Inside a lamp's swivel joint, mains leads come up through a hollow screw and turn sideways into a tube. The screw's notched head turns with the arm; this part keeps the leads off it.

- Sits in a 12.2 mm round chamber and must stay still in it.
- Datum: the top of the screw head, 12 mm across, which must turn freely underneath.
- Room above the datum: 9.6 mm, up to a closing plug.
- The leads, in a 4.3 mm sleeve, rise on the axis from a 6 mm bore. They leave to one side through a 6 or 7 mm tube bore, centred 3.5 mm above the datum.
- No sharp edge may touch the sleeve, which twists as the arm moves.
- Electrically insulating.
- Pushed in from the open end after the screw is set.
- 60,000 a year.

Insulation, smooth edges and 60,000 pieces point to a moulding, and PA6 is tough enough to be pressed in. The outside is 12.28 mm, 0.08 mm over the chamber, so friction holds it. It is pressed to 0.2 mm above the screw head, which then turns free.

The floor has a 6 mm hole matching the screw's bore. Around it the floor rises to a lip with a 1 mm radius, and the leads bend over that. From the lip it slopes down to a sill only 0.8 mm thick at the wall, because anything higher would block the tube. Even so, the sill covers the lowest 0.5 mm of a 6 mm tube bore and leaves 5.5 mm for the 4.3 mm sleeve.

A 1.1 mm wall rises to 6 mm and guides the bush straight as it is pushed in. A 7 mm gap in it lets the leads out, with the inner edges rounded. All of it opens along the axis, so a two-part mould releases it. A flat at the back, 0.5 mm deep, leaves room for the gate's scar.

The part in FreeCAD (millimetres):

```python
"""Lead bush. Covers a pivot screw's head and notches, and stands still in the chamber. The leads bend over its lip, and leave by the gap in its wall.
z = 0 is the bush's underside, 0.2 mm above the top of the screw's head."""

import math

import FreeCAD as App
import Part
from FreeCAD import Vector

TUBE_D = 10
TUBE_WALL = 1.5
TUBE_BORE = TUBE_D - 2 * TUBE_WALL
CHAMBER_D = 12.2
WIREWAY = 6
EDGE = 0.3
BUSH_D, BUSH_H, BUSH_WALL, BUSH_SILL, BUSH_LIP, LIP_R, GATE_FLAT = CHAMBER_D + 0.08, 6, 1.1, 0.8, 2.1, 1, 0.5

r, inside, bore = BUSH_D / 2, BUSH_D / 2 - BUSH_WALL, WIREWAY / 2


def arc(x, z, radius, start, end):
    """Arc in the XZ plane about (x, z), between two angles from +X towards +Z."""
    return Part.Arc(*[
        Vector(x + radius * math.cos(a), 0, z + radius * math.sin(a))
        for a in (start, (start + end) / 2, end)
    ])


slope = math.atan2(BUSH_LIP - BUSH_SILL, inside - 0.1 - bore)
lip_z = BUSH_LIP - LIP_R / math.tan((math.pi / 2 - slope) / 2)
lip = arc(bore + LIP_R, lip_z, LIP_R, math.pi / 2 - slope, math.pi)
toe = arc(bore + 0.2, 0.2, 0.2, math.pi, 1.5 * math.pi)

outline = Part.makePolygon([
    toe.EndPoint,
    Vector(r - EDGE, 0, 0),
    Vector(r, 0, EDGE),
    Vector(r, 0, BUSH_SILL),
    Vector(inside - 0.1, 0, BUSH_SILL),
    lip.StartPoint,
])
bore_line = Part.LineSegment(lip.EndPoint, toe.StartPoint)
section = Part.Face(Part.Wire(outline.Edges + [lip.toShape(), bore_line.toShape(), toe.toShape()]))
base = section.revolve(Vector(0, 0, 0), Vector(0, 0, 1), 360)

sill = Vector(0, 0, BUSH_SILL)
gap = Part.makeBox(BUSH_D, TUBE_BORE, BUSH_H, Vector(0, -TUBE_BORE / 2, BUSH_SILL))
wall = (
    Part.makeCylinder(r, BUSH_H - BUSH_SILL, sill)
    .cut(Part.makeCylinder(inside, BUSH_H - BUSH_SILL, sill))
    .cut(gap)
)
upright = [e for e in wall.Edges if e.BoundBox.ZLength > 1]
inner = sorted(upright, key=lambda e: e.CenterOfMass.x)[:2]
wall = wall.makeFillet(EDGE, inner)

# room for the gate's scar
gate = Part.makeBox(2 * GATE_FLAT, BUSH_D, BUSH_H, Vector(-r - GATE_FLAT, -BUSH_D / 2, 0))

result = base.fuse(wall).cut(gate).removeSplitter()
Part.show(result)
```
